A 10 g glass display module, 47.8 × 34.6 mm, has to be held to a moulded plate that leans back 24° and backs only the lower 27.5 mm of the module. The display's lower edge stands on a shelf and there is a gap of 0.5 mm between glass and plate. This part must fill that gap, keep the module from falling forward when the planter is moved, and put no hard point on the glass; one goes into each of 50,000 products a year, in a dry case at 5 to 35 °C.

Because the shelf carries the weight, the joint only has to keep 0.1 N of display from tipping forward. Double-sided foam tape does that without screws or curing time, and it evens out small waves in a moulded plate that would otherwise press on the glass.

It is die-cut from 0.5 mm tape, the thickness of the gap. The frame measures 45.8 × 25.5 mm, which keeps it 1 mm inside the display at each side and within the height that the plate backs.

Its border is 3.5 mm wide and gives 45.8 × 25.5 − 38.8 × 18.5 = 450 mm² of adhesive, far more than the weight needs. The corners are rounded to 1.5 mm, so that they don't lift when the liner is peeled off.

CAD program (FreeCAD, mm):

```python
"""Display gasket."""

import FreeCAD as App
import Part
from FreeCAD import Vector

DISPLAY = (47.8, 34.6, 2.1)  # 2-inch IPS module, with its flat tail on the right-hand short edge
DISPLAY_LOW = 25.5
TAPE_T = 0.5
TAPE_W = 3.5
TAPE_R = 1.5
CARRIER_HIGH = 53  # the plate's top edge; like DISPLAY_LOW, the display's lower edge, it is measured up the slope
TAPE = (DISPLAY[0] - 2, CARRIER_HIGH - DISPLAY_LOW - 2)


def rounded_box(length, width):
    box = Part.makeBox(length, width, TAPE_T, Vector(-length / 2, -width / 2, 0))
    corners = [e for e in box.Edges if e.BoundBox.ZLength > TAPE_T / 2]
    return box.makeFillet(TAPE_R, corners)


gasket = rounded_box(*TAPE).cut(rounded_box(TAPE[0] - 2 * TAPE_W, TAPE[1] - 2 * TAPE_W))

result = gasket
Part.show(result)
```
